Two hinge brackets of a prosthetic thumb sit back to back, at right angles: one for rotation, one for flexion. Your part joins them.

Datum, in the plane between them: x across, y up, zero under the middle of the first bracket's hinge pin.

- First bracket, on one face: base from x −10.5 to 9 and y ±5.8; screws at (−7.5, 0) and (6, 0).
- Second bracket, on the other face: base from x −2.3 to 9.3 and y −14 to 5.5; screws at (3.5, −11) and (3.5, 2.5).
- Both bases narrow toward their ends: to 10 mm at x −10.5 and y −14, and over the last 1.8 mm to 5.2 mm at x 9 and y 5.5.
- All screws are M2 and reach 2.8 mm past the bases.
- The thumb's lead, a 1.7 mm bundle with a soft grommet of 3.2 mm, must pass through and go in from the side.
- A rubber boot, 26 mm across and 28 mm high outside, grips round the edge.

Keep the thumb close to its rotation axis. The worst load is 50 N at the thumb's tip, 70 mm out. Wet use. 300 a year.

Every millimetre here moves the thumb away from its rotation axis, so the part is a plain plate, only as thick as the screws need: 3 mm for their reach of 2.8 mm.

The holes are tapped in the plate itself, since nuts would have no room between two brackets. 50 N at 70 mm is 3.5 N m. Pushed sideways, the bracket tilts on its long edge, 5.8 mm from both screws, which then pull with about 300 N each. In so short an M2 thread I want 7075-T6, milled and anodised.

The outline surrounds both bases and leaves out the corners that neither uses. All of its corners are rounded, because the boot stretches over them. The lead's slit comes out at the lower left one. Cut straight through that rounding, it would leave two sharp corners at its mouth, of about 70° and 90°, which can cut the boot. So the slit is part of the outline, and both corners of its mouth are rounded to 0.5 mm.

The lead passes a 3 mm hole at (−3.5, −7), in the corner between the two bases. A 2 mm slit runs from it to the lower edge: the bundle is laid in sideways, and the grommet then fills the hole and keeps it there.

CAD program (build123d, mm):

```python
"""Thumb platform."""

import math
from build123d import *

SWING_AXIS = (23, 9, 41)
THUMB_Z = 37.5
THUMB_OFFSET = 3.5
BASE_SCREWS_Y = (-7.5, 6)
M2 = 2
PLATFORM_T = 3
THUMB_DROP = THUMB_Z - SWING_AXIS[2]
PLATFORM = [(-10.6, -8.3, 2), (-4.6, -14.1, 2), (11.8, -14.1, 4), (11.8, 3, 3), (5, 8.3, 3), (-10.6, 8.3, 2)]
PLATFORM_WAY, PLATFORM_WAY_D, PLATFORM_SLIT = (-3.5, -7), 3, 2  # the lead is laid in through the slit
MOUTH_R = 0.5  # the boot stretches over the slit's mouth


def level(z):
    return Plane.XY.offset(z)


def outline(plane, corners):
    """A sketch on that plane: a polygon of corners (u, v), or (u, v, radius) where they are rounded."""
    points, ends, arcs = [Vector(c[0], c[1]) for c in corners], [], []
    for before, p, after, corner in zip(points[-1:] + points, points, points[1:] + points, corners):
        if len(corner) < 3 or not corner[2]:
            ends.append((p, p))
            continue
        a, b = (before - p).normalized(), (after - p).normalized()
        half = math.acos(a.dot(b)) / 2
        ends.append((p + a * corner[2] / math.tan(half), p + b * corner[2] / math.tan(half)))
        arcs.append(Edge.make_three_point_arc(ends[-1][0], p + (a + b).normalized() * corner[2] * (1 / math.sin(half) - 1), ends[-1][1]))
    with BuildSketch(plane) as sketch:
        make_face([*arcs, *(Edge.make_line(a[1], b[0]) for a, b in zip(ends, ends[1:] + ends))])
    return sketch.sketch


PLATFORM_SCREWS = [*[(y, 0) for y in BASE_SCREWS_Y], *[(THUMB_OFFSET, THUMB_DROP + y) for y in BASE_SCREWS_Y]]
left, right = (PLATFORM_WAY[0] + s * PLATFORM_SLIT / 2 for s in (-1, 1))
top, edge = PLATFORM_WAY[1], PLATFORM[1][1]
SLIT = [(left, edge, MOUTH_R), (left, top), (right, top), (right, edge, MOUTH_R)]  # takes the place of the outline's lower left corner

with BuildPart() as part:
    extrude(outline(level(0), [PLATFORM[0], *SLIT, *PLATFORM[2:]]), PLATFORM_T)
    with Locations(*PLATFORM_SCREWS):
        Hole(M2 / 2)
    with Locations(PLATFORM_WAY):
        Hole(PLATFORM_WAY_D / 2)

result = part.part
```
